Air pressure is read by a tiny sensor soldered to a circuit board, and this piece brings the air to it. Heights are from the board. The sensor has a base 3.3 mm square and 0.65 mm high, then a round can of 3 mm up to 2.75 mm, with an O-ring of 3.6 mm outside diameter and 0.8 mm cord centred at 1.75 mm in a groove 2 mm across. Air arrives from the side through a hose nipple with a spigot 1.96 mm across and 1.5 mm long. Pressure runs from -0.85 to +5 bar. In the tighter of its two places there is 5.5 mm of height and 8 mm of width. Make it for 2,000 a year.

It is a small round cup, turned from aluminium rod and drilled, then bonded mouth down on the board. At +5 bar the air lifts it with 4.3 N, about 0.3 MPa on the bond.

The bore is 3.3 mm, which squeezes the O-ring's 0.8 mm cord to 0.65 mm. A wider mouth, 4.9 mm and 0.75 mm deep, clears the sensor's square base, which is 4.7 mm across its corners.

The cross hole for the nipple is 2 mm, centred 3.3 mm up. Its lower edge is then at 2.3 mm, just above the O-ring's top at 2.15 mm, so the air enters on the sealed side. An outside of 6.4 mm leaves a 1.55 mm wall, enough for the whole spigot without reaching into the bore. Total height is 4.9 mm, 0.6 mm less than the room. It is anodised black.

CAD program (CadQuery, mm):

```python
"""Sensor cap."""

import cadquery as cq

NIPPLE_D = 2
GAUGE_CAP_D = 6.4
GAUGE_CAP_H = 4.9
GAUGE_CAP_BORE = 3.3
GAUGE_CAP_MOUTH = 4.9
MOUTH_DEPTH = 0.75
BORE_DEPTH = 3.3
NIPPLE_Z = 3.3
NIPPLE_DEPTH = 2.3
POINT = 0.6  # drill point height per radius

mouth_r, bore_r = GAUGE_CAP_MOUTH / 2, GAUGE_CAP_BORE / 2

# the cap with its stepped bore and drill points
cap = (
    cq.Workplane("XZ")
    .polyline([
        (mouth_r, 0),
        (GAUGE_CAP_D / 2, 0),
        (GAUGE_CAP_D / 2, GAUGE_CAP_H),
        (0, GAUGE_CAP_H),
        (0, BORE_DEPTH + POINT * bore_r),
        (bore_r, BORE_DEPTH),
        (bore_r, MOUTH_DEPTH + POINT * (mouth_r - bore_r)),
        (mouth_r, MOUTH_DEPTH),
    ])
    .close()
    .revolve(360, (0, 0, 0), (0, 1, 0))
)

# the nipple's hole, from the +y side into the bore
nipple_hole = (
    cq.Workplane("XZ", origin=(0, GAUGE_CAP_D / 2 + 0.6, NIPPLE_Z))
    .circle(NIPPLE_D / 2)
    .extrude(0.6 + NIPPLE_DEPTH + 0.2)
)

result = cap.cut(nipple_hole)
```
